Riveted inside the lower handle of ratcheting pliers, this toothed piece must hold the handles from 65° to 6.5° before the jaws meet, and let go 2.5° late to allow for pin play. About the handle pivot, from the line to the first rivet, the second 5 mm rivet is at 66°, both at 14.5 mm radius; the pawl's shaft, at 27.5 mm radius, stands at 19° when the jaws meet and at 108.5° when open, and its finger is 7.4 mm long and 3.6 mm wide with square corners. The cheeks are 8.9 mm apart, a spring coil fills the centre to 8.7 mm radius, and its 1.4 mm leg crosses one face beyond about 85°. Up to 100 N m may rest on one tooth, and 20,000 are needed a year.

Teeth, rivet holes and a step in one small, thick piece suit pressed and sintered steel, hardened afterwards. It is 8.8 mm thick, which fills the channel.

The finger reaches in to 27.5 − 7.4 = 20.1 mm. With tooth roots at 20.7 mm it cannot stand upright, so it jams when the handles try to spread. Tips at 22 mm and gaps of nearly 90° seat its square corner.

Eleven teeth at 6.5° give ten gaps, the holding range asked for. The pitch is 2.4 mm: 100 N m at 21.3 mm is 4.7 kN, and over 2.4 × 8.8 mm the tooth shears at 220 MPa. The last tooth is 2.5° longer and delays the release.

A step 1.9 mm deep behind the first two teeth passes the spring's leg; shear in both rises to about 280 MPa. The first, which holds at 65°, needs its back flank, falling from the tip to 20.7 mm radius 3.25° farther on: cut off at its tip, it would shear over 1.2 × 6.9 mm at about 570 MPa, about all that hardened sintered steel bears, and might break off. The flank clears the turning finger by 0.2 mm. The band below the teeth runs from 9.6 to 19.4 mm radius, clear of the coil and of the upright finger.

The model, in FreeCAD:

```python
"""Sector, about the handle pivot, with its stepped face at Z = 0.

The first rivet lies at -8 degrees, so the brief's angles, which count from it, are 8 more than those here.
"""

import FreeCAD as App
import Part
from FreeCAD import Vector
from math import acos, asin, atan2, cos, degrees, hypot, radians, sin

JAW_EYE = (0, 15)  # jaw pin, in the jaw
TAIL_EYE = (43, 25.2)  # tail pin, in the shut jaw
HANDLE_EYE = (-12, 24)  # tail pin, from the handle pivot, with the pawl in its last tooth but one
PLAY = 0.1
GAP = 0.05
JAW_T = 8.5
polar = lambda r, angle: Vector(r * cos(radians(angle)), r * sin(radians(angle)), 0)
SIDE_PLAY = 0.2
INSIDE = JAW_T / 2 + SIDE_PLAY
EAR_R = 19.4  # outer radius of the band, which passes the upright finger
PAWL_LINE = 24
PAWL_REACH = 27.5
FINGER_L = 7.4
FINGER_W = 3.6
FINGER_ROOT = 0.6
TEETH, TOOTH_PITCH, TIP_R, ROOT_R, TIP_ROUND, ROOT_ROUND = 11, 6.5, 22, 20.7, 0.3, 0.25
DWELL = 2.5  # the last tooth is so much longer: it lets go only when the jaws have met and the pins' play is taken up
SECTOR_T, LANE = 2 * (INSIDE - GAP), 1.9  # a step behind the first two teeth passes the return spring's leg
RIVET_R, RIVET_ANGLES, BAND_END = 14.5, (-8, 58), 70
RIVET_D = 5
RIVETS = [polar(RIVET_R, angle) for angle in RIVET_ANGLES]
opposite = lambda side, a, b: degrees(acos((a ** 2 + b ** 2 - side ** 2) / (2 * a * b)))
FINGER = hypot(FINGER_L, FINGER_W / 2) + GAP / 2
LAST_TOOTH = PAWL_LINE + opposite(FINGER, PAWL_REACH, ROOT_R) - 1.5 * TOOTH_PITCH
WIRE = 1.4
COIL_R = 8
LEG_ANGLE = 75

TAIL_ARM = Vector(*TAIL_EYE, 0) - Vector(*JAW_EYE, 0)
TAIL_ANGLE = degrees(atan2(TAIL_ARM.y, TAIL_ARM.x))
AJAR = TAIL_ANGLE - degrees(asin((HANDLE_EYE[1] - JAW_EYE[1]) / TAIL_ARM.Length))
tail_height = lambda angle: JAW_EYE[1] + polar(TAIL_ARM.Length, TAIL_ANGLE - angle).y
toggle = lambda angle: 2 * degrees(acos(tail_height(angle) / hypot(*HANDLE_EYE)))
SHUT = round(toggle(0) - toggle(AJAR), 1)


def upright_edges(solid, r):
    """The upright edges at radius r from the pivot."""
    return [
        edge for edge in solid.Edges
        if edge.BoundBox.ZLength > SECTOR_T / 2
        and abs(hypot(edge.CenterOfMass.x, edge.CenterOfMass.y) - r) < 1e-3
    ]


tips = [LAST_TOOTH + k * TOOTH_PITCH for k in range(TEETH)]
teeth = [polar(r, tip + turn) for tip in tips for r, turn in ((TIP_R, 0), (ROOT_R, TOOTH_PITCH / 2))]  # each tip and the foot of its back flank
end = tips[0] - DWELL

band_start, band_middle = RIVET_ANGLES[0], (RIVET_ANGLES[0] + BAND_END) / 2
band_inner = 2 * RIVET_R - EAR_R
band_round = EAR_R - RIVET_R
start_cap = polar(RIVET_R, band_start) + polar(band_round, band_start - 90)
end_cap = polar(RIVET_R, BAND_END) + polar(band_round, BAND_END + 90)
band_wire = Part.Wire([
    Part.Arc(polar(EAR_R, band_start), polar(EAR_R, band_middle), polar(EAR_R, BAND_END)).toShape(),
    Part.Arc(polar(EAR_R, BAND_END), end_cap, polar(band_inner, BAND_END)).toShape(),
    Part.Arc(polar(band_inner, BAND_END), polar(band_inner, band_middle), polar(band_inner, band_start)).toShape(),
    Part.Arc(polar(band_inner, band_start), start_cap, polar(EAR_R, band_start)).toShape(),
])
band = Part.Face(band_wire).extrude(Vector(0, 0, SECTOR_T))

outline = [polar(RIVET_R, end), polar(TIP_R, end), *teeth, polar(RIVET_R, tips[-1]), polar(RIVET_R, RIVET_ANGLES[1])]
rack = Part.Face(Part.makePolygon(outline + outline[:1])).extrude(Vector(0, 0, SECTOR_T))
rack = rack.makeFillet(TIP_ROUND, upright_edges(rack, TIP_R))
rack = rack.makeFillet(ROOT_ROUND, upright_edges(rack, ROOT_R))

rivet_holes = [Part.makeCylinder((RIVET_D + PLAY) / 2, SECTOR_T, rivet) for rivet in RIVETS]

lane = Part.makeBox(TIP_R, 2 * TIP_R, LANE, Vector(COIL_R - WIRE, -TIP_R, 0))
lane.rotate(Vector(0, 0, 0), Vector(0, 0, 1), 90 + LEG_ANGLE + SHUT - DWELL)

sector = band.fuse(rack).removeSplitter()
corner = polar(EAR_R, end) + Vector(0, 0, SECTOR_T / 2)
corner_edge = min(sector.Edges, key=lambda edge: edge.CenterOfMass.distanceToPoint(corner))
sector = sector.makeFillet(FINGER_ROOT, [corner_edge])
for hole in rivet_holes:
    sector = sector.cut(hole)

result = sector.cut(lane).removeSplitter()
Part.show(result)
```
